An earthed arcing horn must stand beside a porcelain bushing, and this part carries it. Origin: the bushing's axis, at the top face of the steel clamping ring it rests on.

The ring has lobes at ±45°, 32 mm wide with 12 mm corner radii, reaching radius 77 mm. Their rims drop 9.5 mm. An M10 bolt with an 18 mm washer passes through each at radius 61.5 mm and clamps this part down. The porcelain is 73 mm in diameter here. Sheds above and a collar below mean that the part can only come in from the side.

The horn is an upright M6 rod at radius 168 mm, midway between the two bolts, gripped by a nut above and below. A bird may push its tip, 160 mm up, with 10 N. The part must conduct surge current to the bolts. Keep within radius 200 mm. Outdoors; 20,000 a year.

This is a light cantilever: 10 N at the horn's tip is 1.6 Nm. Thin sheet carries that if its edge is turned down, so the part is 1.5 mm DC01, a soft steel that draws well, with an 8.5 mm rim. It is zinc plated and makes metal contact under both bolts.

The outline is a triangle that runs from both bolts to an 11 mm radius round the horn, so it ends at 179 mm. A triangular window leaves two arms 13 mm wide. The rim runs down outside the ring's lobes, about 1 mm clear of them.

On the porcelain side it is cut back to a 107 mm arc, open by about 90 mm at the back, so it slides in past the 73 mm trunk. The bolt holes are 11 mm and the horn's hole is 6.6 mm. They are pierced after drawing, so their positions stay true.

CAD program (FreeCAD, mm):

```python
"""Horn bracket. z = 0 is its own top face, 1.5 mm above the top face of the clamping ring."""

from math import radians, sin, tan

import FreeCAD as App
import Part
from FreeCAD import Vector

BOLT_R, BOLT_HOLE = 123 / 2, 11  # DIN 42531: four M10 on 123
BOLT_ANGLES = (45, 135, 225, 315)
DRAW_R = 3
BRACKET_T, BRACKET_H, APEX_R, ARM_ANGLE, ARM_END_ANGLE = 1.5, 8.5, 11, 23, 58
ARM_W, WINDOW_X, WINDOW_R, BRACKET_BORE = 13, 63, 6, 107
HORN_HOLE = 6.6
LOWER_HORN_X = 168


def slope(angle):
    return tan(radians(angle))


def rounded(corners):
    """A polygon of corners (x, y) or (x, y, radius)."""
    points = [Vector(c[0], c[1], 0) for c in corners]
    edges, ends = [], []
    for i, corner in enumerate(corners):
        p = points[i]
        if len(corner) == 2:
            ends.append((p, p))
            continue
        radius = corner[2]
        back = (points[i - 1] - p).normalize()
        ahead = (points[(i + 1) % len(points)] - p).normalize()
        half = back.getAngle(ahead) / 2
        start = p + back * (radius / tan(half))
        end = p + ahead * (radius / tan(half))
        middle = p + (back + ahead).normalize() * (radius / sin(half) - radius)
        edges.append(Part.Arc(start, middle, end).toShape())
        ends.append((start, end))
    for i in range(len(ends)):
        edges.append(Part.LineSegment(ends[i - 1][1], ends[i][0]).toShape())
    return Part.Face(Part.Wire(Part.sortEdges(edges)[0]))


def vee_outline(x=0, inset=0, radius=APEX_R):
    """Corners of the bracket's triangle from x to its apex, drawn in by inset."""
    apex = LOWER_HORN_X + (APEX_R - inset) / sin(radians(ARM_ANGLE))
    half = (apex - x) * slope(ARM_ANGLE)
    return [(x, -half), (apex, 0, radius), (x, half)]


def window_corners():
    near, apex, far = vee_outline(WINDOW_X, ARM_W, WINDOW_R)
    return [(*near, 2), apex, (*far, 2)]


def drawn_form(t, depth, inset=0):
    """The outside of a pressing t thick, with its top at z = 0; with inset = t, its inside."""
    outline = rounded(vee_outline(inset, inset, APEX_R - inset))
    form = outline.translated(Vector(0, 0, -depth)).extrude(Vector(0, 0, depth - inset))
    top = [e for e in form.Edges if e.CenterOfMass.z > -inset - 0.01]
    return form.makeFillet(DRAW_R + t - inset, top)


def hole(x, y, radius):
    return Part.makeCylinder(radius, BRACKET_H + 2, Vector(x, y, -BRACKET_H - 1))


bracket = drawn_form(BRACKET_T, BRACKET_H).cut(drawn_form(BRACKET_T, BRACKET_H, BRACKET_T))

reach = 2 * LOWER_HORN_X
sector = rounded([(0, 0), (reach, -reach * slope(ARM_END_ANGLE)), (reach, reach * slope(ARM_END_ANGLE))])
bracket = bracket.common(sector.extrude(Vector(0, 0, -BRACKET_H)))

bracket = bracket.cut(hole(0, 0, BRACKET_BORE / 2))
for angle in BOLT_ANGLES:
    bolt = App.Rotation(Vector(0, 0, 1), angle).multVec(Vector(BOLT_R, 0, 0))
    bracket = bracket.cut(hole(bolt.x, bolt.y, BOLT_HOLE / 2))
bracket = bracket.cut(hole(LOWER_HORN_X, 0, HORN_HOLE / 2))
bracket = bracket.cut(rounded(window_corners()).extrude(Vector(0, 0, -BRACKET_T)))

result = bracket.removeSplitter()
Part.show(result)
```
